- Visible centre of a two-arm towel holder: carries both arms and hides a support plate on the wall. 15,000 a year, cheap, mirror-bright, for damp rooms.
- Datum: wall face, centreline, plate's lower edge (heights from here).
- Arms: 25 high × 11 mm bars, roots 22.5 mm off the wall, centres 32 mm either side at height 57.25. Each has two M4 × 40 screws from behind, 13 mm apart vertically, 9 mm washers, and 6 × 24 mm spring pins half in this part. Tips, 357.5 mm on, must align within 1.5 mm.
- Plate: 29 × 58 mm, 8.5 thick; side lugs 30.7 wide; sprung noses 31.9 across, to be pressed in 0.3 each.
- Plate's hooks: 18 mm across both, 5 to 8.5 mm off the wall, tops at 62. Three ridges on each one's front reach 9.13 mm off the wall at height 58 and slope back 15° upward, to bite 0.05 into this part.
- Fork under plate: 12 wide, 3 deep, reaching 9 mm off the wall.
- M4 screw from below, 5.5 mm off the wall, 34 mm under its 5.5 mm head, pushes on the plate's edge.
- Load: 22 N m downward, 16 N m upward, 19 N m sideways.
- Room: 85 × 125 mm.

The shape is a shell with many features on its hidden side, so I die cast it in zinc, parted at the wall face, then mill, polish and plate it with copper, nickel and chromium.

A leg reaches 40 mm below the plate. It hides the screw's head and puts 100 mm between the hooks and the lower end, so 22 N m pulls with only 220 N. Upward, 16 N m pulls the screw's tip against the fork with 225 N, 71 mm below this part's top. Sideways, the lever is only the head's half width, 37.5 mm, so 19 N m pulls on the hooks with about 500 N. That bends the 2.1 mm of zinc above the hooks' slot to about 150 MPa, and zinc yields at about 220 MPa. The leg is 40 mm wide: a 31 mm pocket and two 4.5 mm sides. Its front wall is 2.5 mm.

A T-slot cutter makes a 4 mm wide slot above the pocket. This leaves a 5 mm lip that drops behind the hooks, and a roof that rests on their tops.

Both stub faces are milled in one set-up, because 0.1° moves a tip by 0.6 mm. The washers sit 7.5 mm deep, so the screw heads clear the wall. Below the 9 mm thread, a 4.2 mm bore guides the locking screw straight. Two notches along the wall drain the pocket.

CAD program (CadQuery, mm):

```python
"""Wall body. The machined casting. The origin is on the wall, under the middle of the leg.
Heights here are 40.25 mm more than the brief's, which start at the plate's lower edge."""

import math

import cadquery as cq

WIDTH = 75
HEIGHT = 110
ARM_T, ARM_H = 11, 25
SEAM, SEAM_BREAK = 22.5, 0.1  # wall to the arms' roots; chamfer on each side of the seam
LEG_W, LEG_T = 40, 12
BLEND_R, EDGE_R = 6, 1
SHOW_DRAFT = 0.8  # degrees on the body's sides
GAP = WIDTH - 2 * ARM_T
ARM_X, ARM_Z = (WIDTH - ARM_T) / 2, HEIGHT - ARM_H / 2
CORE_DRAFT = 2
FLOOR_R = 0.4
M4 = 4
M4_CLEAR = 4.5
DRILL_POINT = 0.3  # of the drill's diameter
ARM_SCREW_PITCH = 13
PIN_D = 6
PIN_L = 24
SPOT_D, SPOT_DEPTH = 9.2, 7.5  # counterbore for each washer and head
HOLE_STOCK = 0.6  # left in the cast holes
ECCENTRIC = 1.25
FIX_PITCH, FIX_BELOW_TOP = 35, 22
PLATE_H = 58
PLATE_T = 8.5
FIX_Z = (HEIGHT - FIX_BELOW_TOP, HEIGHT - FIX_BELOW_TOP - FIX_PITCH)
PLATE_Z = sum(FIX_Z) / 2 - ECCENTRIC
PLATE_TOP, PLATE_BOTTOM = PLATE_Z + PLATE_H / 2, PLATE_Z - PLATE_H / 2
HOOK_H = 4
HOOK_T = 3.5
HOOK_GAP = 0.3  # between the plate's top and the lip above it
LOCK_Y, LOCK_HOLE, LOCK_HOLE_DEPTH, GUIDE_D = -5.5, 6, 8, 4.2  # its axis; the head's hole; the bore up to the thread
KEEPER_H = 3
FACE_WALL, SIDE_WALL, RIB_T, POCKET_R = 2.5, 4.5, 3, 1.5
CELL_W, CELL_H, CELL_X = 7, 14, 22.5
TOP_CELL_L, TOP_CELL_H, TOP_CELL_Z = 16, 3, 106
STUB_CELL_L, STUB_CELL_H = 6, 3
DRAIN_W, DRAIN_DEPTH, DRAIN_X = 4, 1, 10
BOSS_W = 9
THREAD_L = 9
LIFT_ROOM = 4.2
UNDERCUT_D, UNDERCUT_W, UNDERCUT_RUN = 12, 4, 18  # a T-slot cutter and its path
POCKET_W, POCKET_DEPTH = LEG_W - 2 * SIDE_WALL, LEG_T - FACE_WALL
BOSS_TOP = PLATE_BOTTOM - KEEPER_H - LIFT_ROOM
LIP_T = PLATE_T - HOOK_T  # of the lip between the hooks and the wall
UNDERCUT_Z = PLATE_TOP + HOOK_H - UNDERCUT_D / 2
ARM_HOLES = (-ARM_SCREW_PITCH / 2, ARM_SCREW_PITCH / 2)
ARM_SCREWS = [(x, ARM_Z + z) for x in (-ARM_X, ARM_X) for z in ARM_HOLES]


def off_wall(distance):
    """The plane parallel to the wall, so far into the room, and facing the room."""
    return cq.Workplane("XZ", origin=(0, -distance, 0))


def drilled(d, depth):
    """A twist drill's hole up from z = 0, with its point beyond depth."""
    return (
        cq.Workplane("XZ")
        .polyline([(0, 0), (d / 2, 0), (d / 2, depth), (0, depth + DRILL_POINT * d)])
        .close()
        .revolve(360, (0, 0, 0), (0, 1, 0))
    )


# T of head and leg, drawn on the wall, where the draft has made it largest
spread = SEAM * math.tan(math.radians(SHOW_DRAFT))
leg_x, head_x = LEG_W / 2 + spread, WIDTH / 2 + spread
head_bottom, head_top = HEIGHT - ARM_H - spread, HEIGHT + spread
blend = BLEND_R - spread
body = (
    off_wall(0)
    .moveTo(-leg_x, -spread)
    .lineTo(leg_x, -spread)
    .lineTo(leg_x, head_bottom - blend)
    .tangentArcPoint((leg_x + blend, head_bottom), relative=False)
    .lineTo(head_x, head_bottom)
    .lineTo(head_x, head_top)
    .lineTo(-head_x, head_top)
    .lineTo(-head_x, head_bottom)
    .lineTo(-leg_x - blend, head_bottom)
    .tangentArcPoint((-leg_x, head_bottom - blend), relative=False)
    .close()
    .extrude(SEAM, taper=SHOW_DRAFT)
)

# Inside of the U, which leaves the two stubs
bay_x = GAP / 2 - (SEAM - LEG_T) * math.tan(math.radians(CORE_DRAFT))
bay = (
    cq.Workplane("XY", origin=(0, 0, -HEIGHT / 2))
    .polyline([(-GAP / 2, -SEAM), (GAP / 2, -SEAM), (bay_x, -LEG_T), (-bay_x, -LEG_T)])
    .close()
    .extrude(2 * HEIGHT)
    .edges("|Z and >Y")
    .fillet(BLEND_R)
)
body = body.cut(bay)

# Soft edges, except at the wall and the seams
body = (
    body.edges()
    .filter(lambda e: -SEAM + EDGE_R <= e.Center().y <= -EDGE_R)
    .fillet(EDGE_R)
)

# Pocket for the plate, and cells beside the locking screw's boss and between the head's ribs
boss_cell_x, boss_cell_w = (POCKET_W + BOSS_W) / 4, (POCKET_W - BOSS_W) / 2
pocket_top = PLATE_TOP + HOOK_GAP
top_cell_x = (TOP_CELL_L + RIB_T) / 2
floors = (
    off_wall(POCKET_DEPTH)
    .pushPoints([(-boss_cell_x, BOSS_TOP / 2), (boss_cell_x, BOSS_TOP / 2)])
    .rect(boss_cell_w - 2 * POCKET_R, BOSS_TOP - 2 * RIB_T - 2 * POCKET_R)
    .pushPoints([(0, (BOSS_TOP + pocket_top) / 2)])
    .rect(POCKET_W - 2 * POCKET_R, pocket_top - BOSS_TOP - 2 * POCKET_R)
    .offset2D(POCKET_R)
    .pushPoints([(-top_cell_x, TOP_CELL_Z), (top_cell_x, TOP_CELL_Z)])
    .slot2D(TOP_CELL_L, TOP_CELL_H)
    .pushPoints([(-CELL_X, ARM_Z), (CELL_X, ARM_Z)])
    .slot2D(CELL_H, CELL_W, 90)
    .extrude(-POCKET_DEPTH, taper=-CORE_DRAFT)
    .faces("<Y")
    .edges()
    .fillet(FLOOR_R)
)
body = body.cut(floors)

# A cell between each pair of pins, from the stubs' faces
depth = PIN_L / 2 - HOLE_STOCK
stub_cells = (
    off_wall(SEAM - depth)
    .pushPoints([(-ARM_X, ARM_Z), (ARM_X, ARM_Z)])
    .slot2D(STUB_CELL_L, STUB_CELL_H)
    .extrude(depth, taper=-CORE_DRAFT)
    .faces(">Y")
    .edges()
    .fillet(FLOOR_R)
)
body = body.cut(stub_cells)

# Seams
stubs = body.faces("<Y").vals()
body = body.newObject([edge for stub in stubs for edge in stub.outerWire().Edges()]).chamfer(SEAM_BREAK)

# Holes for the pins and the arm screws, and the washers' counterbores
body = (
    body.cut(off_wall(SEAM - PIN_L / 2).pushPoints(ARM_SCREWS).circle(PIN_D / 2).extrude(PIN_L / 2))
    .cut(off_wall(0).pushPoints(ARM_SCREWS).circle(M4_CLEAR / 2).extrude(SEAM))
    .cut(off_wall(0).pushPoints(ARM_SCREWS).circle(SPOT_D / 2).extrude(SPOT_DEPTH))
)

# Square slot in the top rib: its lip drops behind the hooks, and its roof rests on them
body = body.cut(
    off_wall(LIP_T)
    .center(0, UNDERCUT_Z)
    .slot2D(UNDERCUT_RUN + UNDERCUT_D, UNDERCUT_D)
    .extrude(UNDERCUT_W)
)

# Two notches along the wall, through which the pocket and the cells under it drain
body = body.cut(
    off_wall(0)
    .pushPoints([(-DRAIN_X, PLATE_BOTTOM / 2 - 1), (DRAIN_X, PLATE_BOTTOM / 2 - 1)])
    .rect(DRAIN_W, PLATE_BOTTOM)
    .extrude(DRAIN_DEPTH)
)

# The head's hole, the guide bore and the M4 thread; each drill's cone leads the screw into the next
body = (
    body.cut(drilled(LOCK_HOLE, LOCK_HOLE_DEPTH + 1).translate((0, LOCK_Y, -1)))
    .cut(drilled(GUIDE_D, BOSS_TOP - THREAD_L + 1).translate((0, LOCK_Y, -1)))
    .cut(cq.Workplane("XY", origin=(0, LOCK_Y, -1)).circle(M4 / 2).extrude(PLATE_BOTTOM))
)

result = body
```
